On top of a motor we need a box in which the motor's leads meet two round connectors.

Datum: middle of the front lower edge; x across, y rearward, z up. It stands on a gasketed flat, 131 wide and 35 deep in y, with M5 threads at x ±51, y 17 and 28. Leads rise through 12 mm grommets at x −20, 20 and 36, y 18. An M4 earth screw with two ring terminals goes at x −36, y 24.

The connector plate, 134 by 67, covers the front, centred at z 47.5, with M3 screws at x ±54, z 19 and 76. Connector backs, 41 and 28.5 across at x −29 and 23.5, reach 9.5 behind the front face with their solder cups. A flat lid with six M3 screws closes the top.

Twelve leads and three earth wires of up to 2.8 mm and a 4 mm cable need slack inside, so the plate can be drawn off. Ceiling: z 111. Coolant splash; 1,500 a year.

The box needs thick rims for threads and gaskets on two sides, which folded sheet does not give. It is cast in A356 in a gravity die, with 1° of draft and a slide for the front opening.

Outside it measures 135 by 64 by 81 mm. The height holds the looped leads under the lid and the full 67 mm plate on the front.

Front and rear walls are 8 mm, so the lid's M3 threads, 6 deep, sit in the middle of the rim at x 0 and ±46. Sides and floor are 6 mm.

The opening is 112 by 47 mm. It passes both connector backs and leaves about 11 mm at each side for the gasket, with the plate's screws above and below it.

A boss 2 mm high keeps the earth screw's end off the gasket. Through a 0.5 mm washer and two 0.8 mm terminals an M4 × 8 goes 5.9 mm deep, and so ends 2.1 mm above the underside; in the bare floor it would end only 0.1 mm above it. Its hole goes through and is closed by the gasket below.

Underside, rim and front are milled flat, and their edges are broken by 0.4 mm for the fitter's hands.

The model, in CadQuery:

```python
"""Terminal box."""

import math
import cadquery as cq

DRAFT = 1.5  # degrees, gravity die; the front opening tapers by it
EDGE = 0.4  # the break on cut edges that a hand meets
TAP_DRILL = {3: 2.5, 4: 3.3, 5: 4.2, 6: 5, 8: 6.8}
CLEARANCE = {3: 3.4, 4: 4.5, 5: 5.5, 6: 6.6, 8: 9}
PITCH = {3: 0.5, 4: 0.7, 5: 0.8, 6: 1, 8: 1.25}
DRILL_POINT = 140
DIE_STOCK = 1.5
WAY_D = 12
WAY_AT = 219
REAR_WAY = (-20, 59)
WAY_XS = (20, REAR_WAY[0], -36)
BOX_W, BOX_L, BOX_H, BOX_AT, BOX_Y = 135, 64, 81, 201, 89
BOX_SIDE, BOX_WALL, BOX_R, BOX_ROOM_R = 6, 8, 3, 5
BOX_DRAFT = 1
BOX_FLOOR, BOX_SCREW_X, BOX_SCREW_AT = 6, 51, (218, 229)
EARTH_XY = (-36, 24)
EARTH_BOSS = (11, 2)
EARTH_Z = BOX_FLOOR + EARTH_BOSS[1]
LID_HOLE_X = 46
PLATE_H = 67
PLATE_SCREW_X = 54
PLATE_EDGE = 5
PLATE_Y = BOX_Y + BOX_H - PLATE_H / 2
OPENING_W, OPENING_H, OPENING_R = 112, 47, 4
SWING = 260  # a width clear of the casting


def square_of(w, h, x=0, y=0):
    """The four corners of a rectangular hole pattern."""
    return [(x + i * w / 2, y + j * h / 2) for i, j in ((1, 1), (-1, 1), (-1, -1), (1, -1))]


BOX_HOLES = [(side * BOX_SCREW_X, z - BOX_AT) for z in BOX_SCREW_AT for side in (1, -1)]
BOX_WAYS = [(-x, WAY_AT - BOX_AT) for x in WAY_XS]
LID_HOLES = [(x, y) for y in (BOX_WALL / 2, BOX_L - BOX_WALL / 2) for x in (-LID_HOLE_X, 0, LID_HOLE_X)]
PLATE_HOLES = square_of(2 * PLATE_SCREW_X, PLATE_H - 2 * PLATE_EDGE)


def rounded(w, h, r):
    """A rectangle with rounded corners."""
    return cq.Sketch().rect(w, h).vertices().fillet(r)


def drilled(m, thread):
    """How deep the tap drill's full diameter goes for a thread of that length."""
    return thread + 2 * PITCH[m]


def tapped(m, thread):
    """The tool that leaves a blind tapped hole from z = 0 downward, with the drill's point."""
    core, bottom = TAP_DRILL[m] / 2, drilled(m, thread)
    point = core / math.tan(math.radians(DRILL_POINT / 2))
    return (
        cq.Workplane("XZ")
        .polyline([(0, 0), (m / 2, 0), (m / 2, -thread), (core, -thread), (core, -bottom), (0, -bottom - point)])
        .close()
        .revolve(360, (0, 0), (0, 1))
    )


def box_casting():
    """The terminal box as it leaves the die, with stock on its front, top and underside; a slide forms the opening."""
    top, front = BOX_H + DIE_STOCK, BOX_R + 0.2
    return (
        cq.Workplane("XY", origin=(0, (BOX_L - front) / 2, top))
        .placeSketch(rounded(BOX_W, BOX_L + front, BOX_R))
        .extrude(-top - DIE_STOCK, taper=BOX_DRAFT)
        .cut(box_room())
        .cut(box_opening(front))
    )


def box_room():
    d, high = EARTH_BOSS
    boss = cq.Solid.makeCone(d / 2 + high, d / 2, high, cq.Vector(*EARTH_XY, BOX_FLOOR), cq.Vector(0, 0, 1))
    return (
        cq.Workplane("XY", origin=(0, BOX_L / 2, BOX_H + DIE_STOCK))
        .placeSketch(rounded(BOX_W - 2 * BOX_SIDE, BOX_L - 2 * BOX_WALL, BOX_ROOM_R))
        .extrude(BOX_FLOOR - BOX_H - DIE_STOCK, taper=BOX_DRAFT)
        .faces("<Z")
        .edges()
        .fillet(2)
        .cut(boss)
    )


def box_opening(reach):
    """The opening behind the connector plate, from inside the box to reach in front of it."""
    depth = reach + BOX_WALL + 3
    grown = depth * math.tan(math.radians(DRAFT))
    return (
        cq.Workplane("XZ", origin=(0, -reach, PLATE_Y - BOX_Y))
        .placeSketch(rounded(OPENING_W + 2 * grown - 0.6, OPENING_H + 2 * grown - 0.6, OPENING_R + grown))
        .extrude(-depth, taper=DRAFT)
    )


box = (
    box_casting()
    .intersect(cq.Workplane("XY").box(SWING, SWING, BOX_H, centered=(True, False, False)))
    .faces("<Z or >Z or <Y")
    .edges()
    .chamfer(EDGE)
)
for places, d in ((BOX_HOLES, CLEARANCE[5]), (BOX_WAYS, WAY_D)):
    box = box.cut(cq.Workplane("XY").pushPoints(places).circle(d / 2).extrude(BOX_FLOOR + 1, both=True))
box = box.cut(cq.Workplane("XY").pushPoints([EARTH_XY]).circle(4 / 2).extrude(EARTH_Z + 1, both=True))
for x, y in LID_HOLES:
    box = box.cut(tapped(3, 6).translate((x, y, BOX_H)))
box = box.cut(
    cq.Workplane("XZ", origin=(0, 0, PLATE_Y - BOX_Y))
    .pushPoints(PLATE_HOLES)
    .circle(3 / 2)
    .extrude(BOX_WALL + 2, both=True)
)

result = box
```
